A roller chain drives the discs of a pipe trimmer. It wears longer, and this part takes up the slack by pressing on the outside of the slack run. The datum is the point where it touches the new chain's rollers: x along the chain, y away from it, in mm.

- Chain ISO 606 08B: rollers 8.5 diameter, 7.8 between the inner plates, plates 11.8 high. Speed 0.4 m/s.
- Two M6 threads at x = ±18, y = 28, in flat bosses. Their faces lie 8 behind the chain's middle plane.
- A cover lies 24 in front of the bosses; screw heads must fit beneath it.
- It must follow the chain by at least 20 as it wears, set with a spanner.
- Greased, closed housing; 150 a year.

The rollers may touch the shoe, but the link plates shouldn't saw into it. So it has a ridge 7 mm wide that runs between the plates, which are 7.8 mm apart. The plates stand 1.65 mm beyond the rollers, and the body steps back 2 mm on both sides of the ridge.

The ridge follows a 100 mm radius over a 64 mm length, which bends the chain gently, and the corners are rounded so that rollers run on smoothly. The block is 16 mm thick, with the ridge in its middle, 8 mm from the bosses.

Two slots, 7.5 mm wide, let the shoe move 25 mm towards the chain; large washers and M6 screws then clamp it.

UHMW-PE slides well on steel and wears slowly. At 150 a year it is milled from a block, from both sides.

The part in OpenSCAD (millimetres):

```openscad
// Chain shoe. Pushed against the slack run, then screwed tight; the rollers run on its ridge, between the link plates.

$fn = 96;

SHOE_R = 100;
SHOE_W = 64;
SHOE_H = 66;
SHOE_T = 16;
SHOE_RIDGE = 7;
SHOE_STEP = 2;
SHOE_SCREWS = [[-18, 28], [18, 28]];
TAKE_UP = 25;  // takes up 1 % of the chain's length
CORNER_R = 5;
SLOT_D = 7.5;
eps = 0.01;

module shoe_outline(back) {
    offset(r = CORNER_R)
        intersection() {
            translate([0, SHOE_R])
                circle(r = SHOE_R - back - CORNER_R, $fn = 360);
            translate([-SHOE_W / 2 + CORNER_R, 0])
                square([SHOE_W - 2 * CORNER_R, SHOE_H - CORNER_R]);
        }
}

module slot(length, d) {
    hull()
        for (y = [-length / 2, length / 2])
            translate([0, y])
                circle(d = d);
}

difference() {
    union() {
        linear_extrude(SHOE_T)
            shoe_outline(SHOE_STEP);
        translate([0, 0, (SHOE_T - SHOE_RIDGE) / 2])
            linear_extrude(SHOE_RIDGE)
                shoe_outline(0);
    }
    for (p = SHOE_SCREWS)
        translate([p[0], p[1] + TAKE_UP / 2 - 1, -eps])
            linear_extrude(SHOE_T + 2 * eps)
                slot(TAKE_UP + 2, SLOT_D);
}
```
